A robot carries its welding wire beside the shoulder, on a bracket screwed to three M8 bosses of a gear cover at 4/70, 52/58 and 46/−32, given as x/y in mm from the shoulder axis, x rearward and y up. The bracket holds the spool's axle at 28/88 by an M10 screw from behind, where 12 mm are free in front of the cover, and a wire guide post at 112/−59 by an M8 screw; the spool's hub turns on the axle with a collar 90 mm across, which starts 10 mm out from the bracket's face; the basket, 300 mm across, starts 18 mm out and is 96 mm wide. Full, it weighs 16 kg, and jolts of the arm triple that; 1,200 brackets are needed a year.

All five fixing points lie in one plane, so a flat plate does the work. I laser-cut it from 6 mm S235, which places the holes in one pass, and bend its upper end once.

The spool's middle hangs 66 mm out from the face. Tripled, 16 kg bend the plate with 471 N × 66 mm = 31 Nm. Just below the axle the plate is 78 mm wide, less a 9 mm hole, which gives 414 mm³ and 75 MPa. That is a third of yield, and structural steel of a higher grade would gain nothing.

The M8 heads at the bosses are 8 mm high. The upper two lie 30 and 38 mm from the axle, under the hub's collar, and clear it by 2 mm; the lower one clears the basket by 10 mm. The axle's M10 head takes 10 of the 12 mm behind. Below, the outline runs out in an arm that carries the guide post, so post and axle keep their distance in one piece. The upper end stands 236 mm above the shoulder axis and turns back toward the robot in a short flange.

CAD program (CadQuery, mm):

```python
"""Spool bracket, drawn from the shoulder axis with y up.

Its x runs forward, against the brief's x; z runs from the face on the spool's side toward the robot.
"""

import math
import cadquery as cq

SPOOL_PADS = [(4, 70), (52, 58), (46, -32)]
SPOOL_AT = (28, 88)
THICKNESS, RADIUS, BEND = 6, 8, 222
FLANGE = 28
POST_AT = (84, -147)


def rounded(corners, thickness):
    """A plate on a polygon of (x, y, corner radius)."""
    plate = cq.Workplane("XY").polyline([c[:2] for c in corners]).close().extrude(thickness)
    for x, y, radius in corners:
        if radius:
            corner = cq.selectors.NearestToPointSelector((x, y, thickness / 2))
            plate = plate.edges("|Z").edges(corner).fillet(radius)
    return plate


def shifted(points, by):
    return [(x + by[0], y + by[1]) for x, y in points]


outline = [(-64, -14, 12), (-125, -42, 10), (-125, -74, 10), (-26, -50, 10), (14, 40, 40), (14, BEND, 0), (-64, BEND, 0)]
plate = (
    rounded(outline, THICKNESS)
    .pushPoints([(-x, y) for x, y in SPOOL_PADS + shifted([POST_AT], SPOOL_AT)])
    .circle(9 / 2)
    .cutBlind(THICKNESS)
    .pushPoints([(-SPOOL_AT[0], SPOOL_AT[1])])
    .circle(11 / 2)
    .cutBlind(THICKNESS)
)

# The bend and its flange, in profile
outer = RADIUS + THICKNESS
s = math.sqrt(0.5)
flange = (
    cq.Workplane("YZ", origin=(-64, 0, 0))
    .moveTo(BEND, 0)
    .threePointArc((BEND + outer * s, outer - outer * s), (BEND + outer, outer))
    .lineTo(BEND + outer, outer + FLANGE)
    .lineTo(BEND + RADIUS, outer + FLANGE)
    .lineTo(BEND + RADIUS, outer)
    .threePointArc((BEND + RADIUS * s, outer - RADIUS * s), (BEND, THICKNESS))
    .close()
    .extrude(64 + 14)
    .edges("|Y and >Z")
    .fillet(5)
)

result = plate.union(flange)
```
